Leg-side half of a flat exoskeleton drive housing; it carries gearbox and motor. Datum: joint axis in the leg-side face; x forward, y along the thigh, z outward (mm, x/y).
- Gearbox: 70 spigot down to z 6; bearing ring on z 9; seal runs on 80 diameter; eight M4 on a 30 circle; two 3 mm dowels at radius 17, ±67.5°. Rotating parts: radius 59.5 from z 6, and 65 above z 13. Above z 14 a lug 48 wide reaches out past the case, its middle anywhere from 158° to 308°; on a knee it carries the shank's socket, whose leg-side face slopes from z 13.2 at radius 63.6 to z 12.55 at radius 68.
- Motor at 11.2/106.4: 70 stator from z 9; 16x5 bearing from z 3 on a 0.6 washer; lid screws M3, radius 39.5, at −40°, 50°, 158°.
- Other half at z 30: M4 at 61/37, 60/176, −19/137, −19/69; 4 mm dowels at 63.3/29.5, 60/168.
- Circuit board, z 7: M3 at −22.5/176.5, 42.5/176.5, 10/161.
- M6 stud 10/150; 6 mm pin 32/150; M4 clip 17.8/50.2; 11 mm cable way at 58°, radius 64–81.
- 12 mm rod, x 56, z 12, 20 deep from the end; on a hip a 12 mm bush instead, through which a 10 mm rod slides in as far as y 46.
- Outline: radius 68, y 184; rear cover from x −29.
- 130 N m about the joint, 70 sideways.
- 120 yearly.

Two bores must hold their distance for the belt between them, so I mill the case from 7075 plate and bore the seats of joint and motor in one set-up.

Most of the floor is 2.5 mm. Under the joint it is 5.5 mm and runs into a rim that starts at radius 60.2, just clear of the rotating parts. Floor and rim together resist the 70 N m sideways. The rim stops at z 12.5, half a millimetre below the wider rotating band. On a knee that would be too high for the shank's socket: it would clear the rim's outer edge by only 0.05 mm, and the joint's 0.36° of tilt under 70 N m moves it 0.43 mm toward the rim, so the two would rub. The rim therefore steps down to z 11.7 outside radius 63, from 135° to 305°, which leaves about 0.4 mm under load. The step makes the rim a little softer, but even a tenth more tilt would leave 0.38 mm.

The motor's cup has a 3 mm wall and a 0.05 mm bond gap on diameter. Screw bosses grow out of the cup or the walls, which stiffens them. The back stays open for the cover.

The two dowels to the other half stand 139 mm apart, so 130 N m puts about 940 N on each. The gearbox's screws are countersunk from the leg side, which keeps that face flat. Inside corners have a 3.5 mm radius for the cutter.

CAD program (build123d, mm):

```python
"""Inner case A."""

import functools
import math
from build123d import *

def sin(angle):
    return math.sin(math.radians(angle))


def cos(angle):
    return math.cos(math.radians(angle))


def polar(radius, angle, about=(0, 0)):
    return (about[0] + radius * cos(angle), about[1] + radius * sin(angle))


def circle_of(count, diameter, start=0, about=(0, 0)):
    return [polar(diameter / 2, start + 360 * k / count, about) for k in range(count)]


PITCH = {2: 0.4, 2.5: 0.45, 3: 0.5, 4: 0.7, 5: 0.8, 6: 1, 8: 1.25}
CLEAR = {2: 2.4, 2.5: 2.9, 3: 3.4, 4: 4.5, 5: 5.5, 6: 6.6, 8: 9}
SUNK_HEAD = 2.24  # times the thread
LEAD_IN = 0.4
PRESSED = {3: 2.985, 4: 3.985, 6: 5.98, 8: 7.975, 12: 11.97}  # undersize reamers for m6 dowels
DISC_R = 68
CASE_LEN = 184
CASE_REAR = -44
SPLIT = 30  # where inner and outer case meet
WALL = 2.5
INNER_FLOOR = 2.5
HUB_FLOOR = 5.5
RIM_R = 60.2  # floor and rim keep the joint within 0.36 degrees under the full sideways load
STEP_R, STEP_Z = 63, 11.7  # outside this radius the rim is lower where a knee's shank socket passes
INNER_ROUND = 15
INNER_EDGE = CASE_REAR + INNER_ROUND
BAND_Z = (13, 49)
SKIRT_GAP = 0.5
CASE_SCREWS = [(61, 37), (60, 176), (-19, 137), (-19, 69)]
CASE_DOWELS = [(63.3, 29.5), (60, 168)]  # they line up the two halves and take the joint's torque across the split
PILLAR, CUFF_PIN = (10, 150), (32, 150)  # cuff lever on a knee, seat belt on a hip
ROD_X = 56
ROD_Z = 12
ROD_SEAT = 12
ROD_BLOCK = 20
CABLE_ANGLE, CLIP_R, CLIP_OFFSET = 58, 52, 11.5  # the leg harness leaves the hip axis this way
CLIP_SCREW = polar(CLIP_OFFSET, CABLE_ANGLE + 90, polar(CLIP_R, CABLE_ANGLE))
BOARD_Z = 7
DRIVER_SCREWS = [(-22.5, 176.5), (42.5, 176.5), (10, 161)]
ROLLER_BORE = 70
ROLLER_Z = 9
SHOULDER_D = 80
HUB_Z = 6
CUP_SCREWS, CUP_DOWELS = circle_of(8, 30), [polar(17, a) for a in (-67.5, 67.5)]
SMALL_BEARING = (8, 16, 5)
WAVE_WASHER = 0.6
SMALL_SEAT = SMALL_BEARING[1] + 0.005
BELT_CENTRES = 107
MOTOR_ANGLE = 84
MOTOR = polar(BELT_CENTRES, MOTOR_ANGLE)
STATOR_OD = 70
STATOR_Z = 9
MOTOR_CUP_R = 38
MOTOR_BEARING_Z = (3, 27)
LID_SCREWS = [polar(39.5, a, MOTOR) for a in (-40, 50, 158)]
STUD = 6
SIDE = Plane.XZ  # sketches in x and z; offsets run along -y


def outline(*corners):
    """A polygon; a third number rounds that corner."""
    with BuildSketch() as shape:
        points = [c[:2] for c in corners]
        turning = sum(a[0] * b[1] - a[1] * b[0] for a, b in zip(points, points[1:] + points[:1]))
        Polygon(*(points if turning > 0 else points[::-1]), align=None)
        for x, y, radius in (c for c in corners if len(c) == 3):
            fillet(shape.vertices().sort_by_distance((x, y, 0))[0], radius)
    return shape.sketch


def box(x0, x1, y0, y1, radius=0):
    return outline(*[(x, y, radius) if radius else (x, y) for x, y in ((x0, y0), (x1, y0), (x1, y1), (x0, y1))])


def discs(diameter, *centres):
    with BuildSketch() as shape:
        with Locations(*(centres or [(0, 0)])):
            Circle(diameter / 2)
    return shape.sketch


def slot(a, b, width):
    with BuildSketch() as shape:
        SlotCenterPoint(((a[0] + b[0]) / 2, (a[1] + b[1]) / 2), b, width)
    return shape.sketch


def blended(sketch, radius):
    """The sketch with the cutter's radius in each of its inside corners."""
    faces = []
    for face in sketch.faces():
        ends = [(edge @ t, edge % t * (1 - 2 * t)) for edge in face.edges() for t in (0, 1)]
        wedges = [(v, sum((way for at, way in ends if (at - v.center()).length < 0.001), Vector())) for v in face.vertices()]
        inside = [v for v, wedge in wedges if wedge.length > 0.1 and not face.is_inside(v.center() + wedge.normalized() * 0.05)]
        faces.append(face.fillet_2d(radius, inside) if inside else face)
    return Sketch(faces)


def pad(sketch, start, end, plane=Plane.XY, mode=Mode.ADD):
    return extrude(plane.offset(start) * sketch, amount=end - start, dir=plane.z_dir, mode=mode)


def pocket(sketch, start, end, plane=Plane.XY):
    return pad(sketch, start, end, plane, Mode.SUBTRACT)


def lathe(*profile, mode=Mode.ADD):
    """Revolves corners (diameter, z) about z."""
    return revolve(Plane.XZ * outline(*[(c[0] / 2, *c[1:]) for c in profile]), Axis.Z, mode=mode)


def bore(centres, mouth, toward, steps, plane=Plane.XY):
    """Cuts holes of the corners (diameter, depth), from the level mouth toward another level."""
    way = 1 if toward > mouth else -1
    with BuildPart() as tool:
        lathe((0, mouth), *[(d, mouth + way * depth) for d, depth in steps], *([(0, mouth + way * steps[-1][1])] if steps[-1][0] else []))
    add([plane * Pos(*c) * tool.part for c in centres], mode=Mode.SUBTRACT)


def drilled(diameter, centres, mouth, end, plane=Plane.XY):
    bore(centres, mouth, end, [(diameter, 0), (diameter, abs(end - mouth))], plane)


def seat(diameter, centres, mouth, end, plane=Plane.XY):
    """A fitting bore with its lead-in."""
    bore(centres, mouth, end, [(diameter + 2 * LEAD_IN, 0), (diameter, LEAD_IN), (diameter, abs(end - mouth))], plane)


def tapped(size, centres, mouth, end, plane=Plane.XY):
    """A blind thread, with three pitches of tap drill below it."""
    depth, core = abs(end - mouth), round(size - PITCH[size], 1 if size > 3 else 2)
    floor = depth + 3 * PITCH[size]
    bore(centres, mouth, end, [(size, 0), (size, depth), (core, depth), (core, floor), (0, floor + 0.3 * core)], plane)


def reamed(diameter, centres, mouth, end, plane=Plane.XY):
    """A blind seat for a dowel, with its drill's hole below it."""
    core, floor = round(diameter) - 0.2, abs(end - mouth) + 2
    seat(diameter, centres, mouth, end, plane)
    bore(centres, mouth, end, [(core, 0), (core, floor), (0, floor + 0.3 * core)], plane)


def blind(diameter, centres, mouth, end, plane=Plane.XY):
    depth = abs(end - mouth)
    bore(centres, mouth, end, [(diameter, 0), (diameter, depth), (0, depth + 0.3 * diameter)], plane)


def countersunk(size, centres, mouth, end, plane=Plane.XY):
    head = SUNK_HEAD * size
    bore(centres, mouth, end, [(head, 0), (CLEAR[size], (head - CLEAR[size]) / 2), (CLEAR[size], abs(end - mouth))], plane)


def case_plan(rear_edge):
    return blended(discs(2 * DISC_R) + outline((rear_edge, 0), (DISC_R, 0), (DISC_R, CASE_LEN, 3), (rear_edge, CASE_LEN)), 3.5)


def case_walls():
    """Front wall and end wall, with the gusset that takes a screw and a dowel; the case's plan trims their outside."""
    inside, end = DISC_R - WALL, CASE_LEN - WALL
    x, y = CASE_SCREWS[0]
    return outline((x - 5.2, 8), (DISC_R + 6, 8), (DISC_R + 6, CASE_LEN + 2), (CASE_REAR, CASE_LEN + 2), (CASE_REAR, end), (inside, end),
                   (inside, y + 5.5), (x - 5.2, y + 5.5, 5)) - discs(2 * inside)


def skirt_plan():
    return discs(2 * DISC_R + 1) + box(45, DISC_R + 6, -5, CASE_SCREWS[0][1] + 5.5) - discs(2 * (DISC_R - WALL))


@functools.cache
def make_inner_case_a():
    """Right knee and left hip."""
    posts = discs(2 * MOTOR_CUP_R, MOTOR) + discs(10, *CASE_SCREWS[2:]) + discs(9, *LID_SCREWS)
    posts += [slot(CASE_SCREWS[3], polar(33, 231, MOTOR), 10), slot(PILLAR, (PILLAR[0], PILLAR[1] - 10), 11)]
    web = outline((CASE_REAR, 45), (26, 55), (26, 80), (-10, 82), (CASE_REAR, 82))
    walls = case_walls() + box(ROD_X - 8.5, DISC_R - 1, CASE_LEN - ROD_BLOCK, CASE_LEN - 1)
    low = skirt_plan() + discs(2 * DISC_R) + walls + posts + web - discs(2 * RIM_R)
    socket_way = outline((0, 0), *[polar(100, a) for a in (135, 190, 250, 305)]) - discs(2 * STEP_R)
    pin_boss = slot(CUFF_PIN, MOTOR, 11)
    feet = [slot(DRIVER_SCREWS[2], PILLAR, 6),
            outline((CASE_REAR, 173.5), (-19.5, 173.5, 3), (-19.5, 183), (CASE_REAR, 183)), outline((39.5, 173.5, 3), (50, 173.5), (50, 183), (39.5, 183))]
    with BuildPart() as case:
        pad(box(-80, 80, -80, 190), 0, INNER_FLOOR)
        pad(discs(2 * DISC_R - 2), 0, HUB_FLOOR)
        pad(blended(low + feet + pin_boss, 3.5), INNER_FLOOR, BOARD_Z - 1)
        pad(blended(low + feet, 3.5), BOARD_Z - 1, BOARD_Z)
        pad(blended(low, 3.5), BOARD_Z, STEP_Z)
        pad(blended(low - socket_way, 3.5), STEP_Z, BAND_Z[0] - SKIRT_GAP)
        pad(blended(walls + posts, 3.5), BAND_Z[0] - SKIRT_GAP, SPLIT)
        pad(case_plan(INNER_EDGE), 0, SPLIT, mode=Mode.INTERSECT)
        pad(discs(SHOULDER_D), HUB_FLOOR, ROLLER_Z)
        seat(ROLLER_BORE, [(0, 0)], ROLLER_Z, HUB_Z)
        countersunk(4, CUP_SCREWS, 0, HUB_Z)
        blind(3.1, CUP_DOWELS, HUB_Z, HUB_Z - 3)
        seat(STATOR_OD + 0.05, [MOTOR], SPLIT, STATOR_Z)  # bond gap
        pocket(discs(STATOR_OD - 3, MOTOR), INNER_FLOOR, STATOR_Z)
        top = MOTOR_BEARING_Z[0] + SMALL_BEARING[2]
        pad(discs(22, MOTOR), INNER_FLOOR, top)
        seat(SMALL_SEAT, [MOTOR], top, MOTOR_BEARING_Z[0] - WAVE_WASHER)
        pocket(discs(13.5, MOTOR), 1.5, top)
        tapped(4, CASE_SCREWS, SPLIT, SPLIT - 7.5)
        reamed(PRESSED[4], CASE_DOWELS, SPLIT, SPLIT - 6)
        tapped(3, LID_SCREWS, SPLIT, SPLIT - 7)
        drilled(3, DRIVER_SCREWS, BOARD_Z, 0)
        drilled(CLEAR[STUD], [PILLAR], SPLIT, 0)
        drilled(PRESSED[STUD], [CUFF_PIN], BOARD_Z, 0)
        drilled(4, [CLIP_SCREW], HUB_FLOOR, 0)
        pocket(slot(polar(64, CABLE_ANGLE), polar(81, CABLE_ANGLE), 11), 0, BAND_Z[0])  # cable way
        seat(ROD_SEAT, [(ROD_X, ROD_Z)], -CASE_LEN, ROD_BLOCK - CASE_LEN + 0.01, SIDE)
    return case.part


result = make_inner_case_a()
```
